- The first moving segment of a robotic thumb, between its knuckle and its end joint.
- Datum: the knuckle pin. The end joint's pin is parallel to it, 38.5 mm further on.
- Knuckle: 3 mm nylon pin that must stay in by itself; 7 mm tongue on the neighbour; 60° of travel.
- End joint: 1.75 mm nylon pin with a 2.6 mm head melted at each end, below the surface; 7 mm tongue; 80° of travel.
- A 0.6 mm line on the palm side closes both joints, with up to 44 N at the motor. A 1 mm elastic cord on the back opens them. The knuckle should close first.
- The segment should look like part of an adult thumb, at most 20 mm wide.
- Dry indoor use; 50 a year.

Both neighbours bring tongues, so this link has a fork at each end, with 0.3 mm of play at each side. Over the cheeks it is 18.4 mm wide at the knuckle and 17.4 mm at the end joint, which leaves cheeks about 5 mm thick.

The knuckle bores are reamed to 2.95 mm and grip their pin. The end bores are drilled to 1.8 mm, so the thin pin slides in, and countersinks take its heads.

V-shaped faces, opened to 60° and 80° with the neighbours, stop the joints when closed. The line runs through a 1.8 mm bore and turns on a rounded lip at each end. The elastic's groove lies 5.8 mm from the knuckle pin but 7.4 mm from the other, so the cord resists the knuckle less.

It is printed in PETG on its flat back. The layers run along the link, and the cheeks' undersides slope to print without support.

The part in FreeCAD (millimetres):

```python
"""Thumb inner link."""

import FreeCAD as App
import Part
from FreeCAD import Vector
from math import asin, cos, radians, sin, tan

FAR = 150  # reach of a cutting body
LAYER = 0.2
LEAD_IN = 0.4


class Hinge:
    def __init__(self, ball, side, pin, lip, sweep, elastic):
        self.ball = ball
        self.side = side
        self.pin = pin
        self.lip = lip
        self.sweep = sweep
        self.elastic = elastic


THICK_PIN, THIN_PIN = 3, 1.75  # nylon filament, measured and taken only within 0.02 of these sizes
CHEEK_BORE = {THICK_PIN: 2.95, THIN_PIN: 1.8}  # reamed, it grips the thick pin; drilled, it lets the thin one slide in, which its heads then hold
JOINT_PIN_LENGTH = 15.4
PIN_HEAD_D, PIN_HEAD_LAND = 2.6, 0.2  # both ends of a joint pin are melted into countersinks, below the cheeks' faces
THUMB_KNUCKLE = Hinge(6.2, 3.7, THICK_PIN, 8.8, 60, 5.8)
THUMB_END = Hinge(6, 3.4, THIN_PIN, 8.2, 80, 7.6)
TONGUE = 7
SIDE_PLAY, SOCKET_PLAY = 0.3, 0.35
CHEEK_PROUD = 0.2
SEAM = 0.9  # the butt faces touch only behind the tongue
UNDERCUT = 38  # slope under a knuckle, so that it prints without support
LINE_BORE = 1.8
LINE_GROOVE_DEPTH = 0.8
LIP_R, LIP_WIDTH = 1.2, 2
ELASTIC_GROOVE = 1.4
THUMB_INNER = 38.5
# Sections: width, top, back, crown, bevel
THUMB_ROOT = (18, 11, 9, 6, 2)
THUMB_JOINT = (17, 6.4, 9, 5, 2)

ORIGIN = Vector(0, 0, 0)
Y_AXIS = Vector(0, 1, 0)


def prism(corners, half):
    """A polygon of (x, z) corners, extruded by half to each side along Y."""
    points = [Vector(x, -half, z) for x, z in corners]
    face = Part.Face(Part.makePolygon(points + points[:1]))
    return face.extrude(Vector(0, 2 * half, 0))


def tongue_space():
    width = TONGUE + 2 * SIDE_PLAY
    return Part.makeBox(FAR, width, FAR, Vector(-FAR / 2, -width / 2, -FAR / 2))


def lip_angle(hinge):
    return radians(hinge.sweep / 2) + asin(LIP_R / hinge.lip)


def mouth(seat, hinge, way, below=LIP_R + LINE_BORE / 2):
    """Under the lip of the link that lies toward the tip (way 1) or the wrist (way -1)."""
    angle = lip_angle(hinge)
    return seat + Vector(way * hinge.lip * sin(angle), 0, hinge.lip * cos(angle) - below)


def link_section(x, section):
    width, top, back, crown, bevel = section
    half, foot, shoulder = width / 2, -back, top - crown
    rise = top - 0.45 * crown
    sides = [(half, shoulder), (half, foot + bevel), (half - bevel, foot), (bevel - half, foot), (-half, foot + bevel), (-half, shoulder)]
    edges = Part.makePolygon([Vector(x, y, z) for y, z in sides]).Edges
    for poles in (
        [(-half, shoulder), (-half, rise), (-0.5 * half, top), (0, top)],
        [(0, top), (0.5 * half, top), (half, rise), (half, shoulder)],
    ):
        curve = Part.BezierCurve()
        curve.setPoles([Vector(x, y, z) for y, z in poles])
        edges.append(curve.toShape())
    return Part.Wire(edges)


def spindle(hinge, width, play=0):
    half = width / 2 + CHEEK_PROUD
    low, high = Vector(hinge.side + play, -half, 0), Vector(hinge.side + play, half, 0)
    arc = Part.Arc(low, Vector(hinge.ball + play, 0, 0), high).toShape()
    lines = Part.makePolygon([high, Vector(0, half, 0), Vector(0, -half, 0), low])
    return Part.Face(Part.Wire([arc] + lines.Edges)).revolve(ORIGIN, Y_AXIS, 360)


def hinge_relief(hinge, width, way):
    """What a link gives up at a hinge: all beyond its V face and butt face, and the socket of the other link's knuckle."""
    reach = FAR / 4
    socket = spindle(hinge, width, SOCKET_PLAY).common(tongue_space())
    beyond = prism([(0, 0), (way * reach * tan(radians(hinge.sweep / 2)), reach), (-way * reach, reach), (-way * reach, -reach), (0, -reach)], FAR / 2)
    inside = TONGUE / 2 + SIDE_PLAY
    seams = [Part.makeBox(2 * SEAM, 2 * reach, reach, Vector(-SEAM, y, -reach)) for y in (-inside - 2 * reach, inside)]
    return beyond.multiFuse(seams + [socket]).removeSplitter()


def knuckle(hinge, width, way):
    """The two cheeks of a fork. A cheek stands on a chin, so its eye keeps its wall all round."""
    slope, run = radians(UNDERCUT), 20
    foot = -(hinge.side - LAYER / 2 + SEAM * sin(slope)) / cos(slope)
    chin = prism([(0, 0), (way * foot * tan(slope), foot), (way * SEAM, foot), (way * SEAM, 0)], width / 2 + CHEEK_PROUD)
    undercut = prism([(way * SEAM, foot), (way * (SEAM - run), foot + run * tan(slope)), (-way * run, -run), (way * SEAM, -run)], FAR / 2)
    cheeks = spindle(hinge, width).fuse(chin).removeSplitter()
    return cheeks.cut(tongue_space()).cut(undercut)


def pin_bore(d, length):
    """A bore along Y with a lead-in at each end."""
    r, half = d / 2, length / 2
    corners = [(0, -half - 0.1), (r + LEAD_IN + 0.1, -half - 0.1), (r, LEAD_IN - half), (r, half - LEAD_IN), (r + LEAD_IN + 0.1, half + 0.1), (0, half + 0.1)]
    points = [Vector(x, y, 0) for x, y in corners]
    return Part.Face(Part.makePolygon(points + points[:1])).revolve(ORIGIN, Y_AXIS, 360)


def headed_pin(length):
    """A thin pin along Z with a countersunk head at each end. Drawn longer than the joint pin, it cuts the seats of the heads."""
    shank, head, rim = THIN_PIN / 2, PIN_HEAD_D / 2, JOINT_PIN_LENGTH / 2 - PIN_HEAD_LAND
    half = [(shank, rim - head + shank), (head, rim), (head, length / 2), (0, length / 2)]
    points = [Vector(r, 0, -z) for r, z in half[::-1]] + [Vector(r, 0, z) for r, z in half]
    return Part.Face(Part.makePolygon(points + points[:1])).revolve(ORIGIN, Vector(0, 0, 1), 360)


def lip_slot(hinge, way):
    """Opens the bore's mouth toward the palm side, and leaves a round for the line to turn on."""
    centre, foot, half = mouth(ORIGIN, hinge, way, 0), mouth(ORIGIN, hinge, way), radians(hinge.sweep / 2)
    outside = (centre.x - way * (LIP_R + 0.5) * cos(half), centre.z + (LIP_R + 0.5) * sin(half))
    slot = prism([(0, 0), (foot.x, foot.z - 0.3), (centre.x, centre.z), outside], LIP_WIDTH / 2)
    groove = Part.makeCylinder(hinge.ball - LINE_GROOVE_DEPTH - 0.1, 2 * LIP_WIDTH, Vector(0, -LIP_WIDTH, 0), Y_AXIS)
    lip = Part.makeCylinder(LIP_R + 0.1, 2 * LIP_WIDTH, Vector(centre.x, -LIP_WIDTH, centre.z), Y_AXIS)
    return slot.cut(groove).cut(lip)


def add_hinge(part, seat, hinge, width, way):
    part = part.cut(hinge_relief(hinge, width, way).translated(seat))
    part = part.fuse(knuckle(hinge, width, way).translated(seat)).removeSplitter()
    part = part.cut(lip_slot(hinge, way).translated(seat))
    inside, outside = TONGUE / 2 + SIDE_PLAY, width / 2 + CHEEK_PROUD
    bore = pin_bore(CHEEK_BORE[hinge.pin], outside - inside)
    for side in (-1, 1):
        part = part.cut(bore.translated(seat + Vector(0, side * (inside + outside) / 2, 0)))
    if hinge.pin == THIN_PIN:
        pin = headed_pin(2 * outside + 1).rotated(ORIGIN, Vector(1, 0, 0), 90)
        part = part.cut(pin.translated(seat))
    return part


def line_bore(start, end, before=2.5, after=2.5):
    span = end - start
    way = span / span.Length
    return Part.makeCylinder(LINE_BORE / 2, span.Length + before + after, start - way * before, way)


def elastic_way(near, far, below=4):
    """A groove along X in a back that lies on Z = 0. Each end is a place and a depth."""
    return prism([(near[0], -below), (far[0], -below), far, near], ELASTIC_GROOVE / 2)


first = THUMB_KNUCKLE
second = THUMB_END
root_width, joint_width = THUMB_ROOT[0], THUMB_JOINT[0]
root_back, joint_back = THUMB_ROOT[2], THUMB_JOINT[2]

far_seat = Vector(THUMB_INNER, 0, joint_back - root_back)
middle = [(a + b) / 2 for a, b in zip(THUMB_ROOT, THUMB_JOINT)]

part = Part.makeLoft([link_section(-1, THUMB_ROOT), link_section(THUMB_INNER / 2 + 1.5, middle), link_section(THUMB_INNER + 4, THUMB_JOINT)], True)
part = add_hinge(part, ORIGIN, first, root_width, 1)
part = add_hinge(part, far_seat, second, joint_width, -1)
part = part.cut(line_bore(mouth(ORIGIN, first, 1), mouth(far_seat, second, -1)))
groove = elastic_way((-1, root_back - first.elastic), (THUMB_INNER + 4, joint_back - second.elastic))
part = part.cut(groove.translated(Vector(0, 0, -root_back)))

result = part.removeSplitter()
Part.show(result)
```
